Each floppy drive emulator carries a printed label with its type and firmware version, since one black ABS case serves all versions.

- It sits in a flat recess in the case's top, 40 × 25 mm with square corners and 0.4 mm deep.
- It is applied by hand as the last step, without a jig, and must not overlap the recess's edge.
- The case slides into a tight metal bay, so the label must lie below the surface around it.
- It must stay flat and legible at 0 to 55 °C.
- The print changes between versions; the outline doesn't.
- 20,000 a year.

Paper could scuff and take up moisture, so I use white polyester film from a self-adhesive roll, printed and then cut on a steel-rule die. One die serves every version.

The label is 39 × 24.5 mm. That leaves 0.5 mm at each end of the recess and 0.25 mm along each side, enough to place it by hand. The corners have a 0.5 mm radius, because the steel rule is bent round them. The film is 0.1 mm thick, so its face lies about 0.3 mm below the case and the bay's edge passes over it.

The model, in CadQuery:

```python
"""Label."""

import cadquery as cq

LABEL, LABEL_T = (39, 24.5), 0.1
LABEL_R = 0.5  # a steel rule bends round the corners

result = (
    cq.Workplane("XY")
    .rect(*LABEL)
    .extrude(LABEL_T)
    .edges("|Z")
    .fillet(LABEL_R)
)
```
